- Closes the front of a small tilting camera's round housing and frames its lens.
- Datum: the housing's front end on its axis, depths measured inward.
- Housing: aluminium tube, 66 mm outside, 62 mm bore. Two 3 mm holes, left and right, at depth 14.
- Camera block: 30 x 30 mm, front face at depth 8.5. Its nose, 28 mm across, reaches forward to depth 3.5, the glass to 1.1.
- The hood must not enter the picture or touch the block.
- It goes on without tools and comes off for service without damage.
- The housing runs at about 40 °C; flame-retardant material is required.
- 300 a year.

The two holes in the tube invite a snap fit. Springy arms with barbs are best moulded in one piece with the ring, so this is an injection moulding in black ABS V0. A slide on each side of the mould frees a barb.

A lip of 61.8 mm guides the hood 6 mm into the bore. From it two arms reach back to the holes. Each barb has a 22° ramp to go in and a square ledge to hold; a pin pushed through the hole frees it. Going in, an arm 1.2 mm thick at its root bends 0.5 mm over 7 mm, a strain of 1.5 x 1.2 x 0.5 / 49 = 1.8 %. ABS yields at little over 2 %, so the arms bear being taken out now and then, but the pin must go in hardly deeper than the tube's 2 mm wall.

Inside, a stepped funnel narrows to 29 mm, 0.5 mm clear of the nose all round, and ends 1 mm short of the block. The front edge stands 2 mm ahead of the tube and 3 mm ahead of the glass. It opens to 59 mm, so it shields the glass and stays out of the picture.

The model, in CadQuery:

```python
"""Lens hood of the camera's head. The head's axis is y; its housing's front end lies at y = -55, and inward is +y."""

import cadquery as cq

SHELL = 2
HEAD_D = 66
HEAD_FRONT = -55
HEAD_IN = HEAD_D / 2 - SHELL
HEAD_LIP = 6
BARB_Y = 14
BARB_ARM = (6, 4.4)


def turned(*corners):
    """A solid of revolution about the head's axis through corners (r, y)."""
    return cq.Workplane("XY").polyline(corners).close().revolve(360, (0, 0, 0), (0, 1, 0))


def barbs(end):
    r, root, y = HEAD_IN - 0.1, end + HEAD_LIP, end + BARB_Y
    tip, (wide, narrow) = y + 1.35, BARB_ARM
    corners = [(-0.5, -1.2), (0.6, -1.2), (0.6, -0.6), (-0.2, 1.35), (-0.5, 1.35)]
    # bent 0.5 over 7, they stretch by 1.8 %
    ring = turned((r - 0.1, root), (r - 0.2, tip), (r - 1.2, tip), (r - 1.3, root))
    arms = (
        cq.Workplane("YZ")
        .polyline([(root, -wide / 2), (tip, -narrow / 2), (tip, narrow / 2), (root, wide / 2)])
        .close()
        .extrude(HEAD_D, both=True)
        .intersect(ring)
    )
    barb = (
        cq.Workplane("XY")
        .polyline([(r + out, y + on) for out, on in corners])
        .close()
        .extrude(0.8, both=True)
    )
    return arms.union(barb).union(barb.mirror("YZ"))


r, y, lip = HEAD_D / 2 - 0.3, HEAD_FRONT, HEAD_IN - 0.1
hood = (
    turned(
        (r - 3, y - 2),
        (r - 0.1, y - 2),
        (r, y),
        (lip, y),
        (lip - 0.1, y + HEAD_LIP),
        (lip - 1.6, y + HEAD_LIP),
        (lip - 1.8, y + 2),
        (22, y + 5.5),
        (14.5, y + 7.5),
        (14.5, y + 5.5),
        (19, y + 4.5),
        (19, y + 3),
        (22, y + 3),
    )
    .faces("<Y")
    .edges(cq.selectors.RadiusNthSelector(-1))
    .fillet(0.8)
    .union(barbs(y))
)

result = hood
```
